- Front member of a welded, rectangular tray deck, 1,250 mm wide outside.
- Datum: the middle of the member, level with the deck's top.
- At each end it meets a side member of 40 mm square tube at a right angle, with the outer faces flush at ±625. Rain must not get into the tubes there.
- Two carriers, 40 wide and 30 high, are welded to its front face at ±205, their tops level with the deck. They hold a control housing of about 200 N, centred 325 ahead of that face.
- A small display bracket is welded to the front face near the left end.
- Trays on the deck: 400 N, at worst all on this member.
- 40 a year.

The housing hangs out in front and twists this member, so it has to be a closed section. I take the side members' size, 40 x 40 x 3 tube in S235.

The housing's twist about the tube's middle is 200 N x 0.345 m = 69 N m, half to each end: 34,500 / (2 x 37² x 3) = 4 MPa. Over the 1.21 m between the side members' middles, all 400 N of trays at mid-span and the housing's weight on its carriers give 161 N m, or 33 MPa. Both are low, and 3 mm is a comfortable wall to weld.

Both ends are mitred at 45 degrees on the saw, 1,250 mm over the long side. Mitres close the tubes at the corners without caps and keep the outer faces flush.

It has no holes; the carriers and the bracket are welded to its plain front face. The deck is powder coated after welding.

CAD program (CadQuery, mm):

```python
"""Deck front. The origin is the middle of the tube's section, 20 below the deck's top; the front face, the long one, looks to -y."""

import cadquery as cq

SMALL = 40
SMALL_WALL = 3
DECK_W = 1250


def box_section(width, height, wall, length):
    """A square tube along x, its middle at the origin."""
    outer = (
        cq.Workplane("YZ")
        .rect(width, height)
        .extrude(length / 2, both=True)
        .edges("|X")
        .fillet(1.5 * wall)
    )
    inner = (
        cq.Workplane("YZ")
        .rect(width - 2 * wall, height - 2 * wall)
        .extrude(length / 2, both=True)
        .edges("|X")
        .fillet(0.5 * wall)
    )
    return outer.cut(inner)


length = DECK_W

half, s = length / 2, SMALL / 2

# the mitred ends, 45 degrees, longest at the front face
mitre = (
    cq.Workplane("XY")
    .polyline([(-half - s, -2 * s), (half + s, -2 * s), (half - 3 * s, 2 * s), (3 * s - half, 2 * s)])
    .close()
    .extrude(SMALL, both=True)
)

result = box_section(SMALL, SMALL, SMALL_WALL, length + SMALL).intersect(mitre)
```
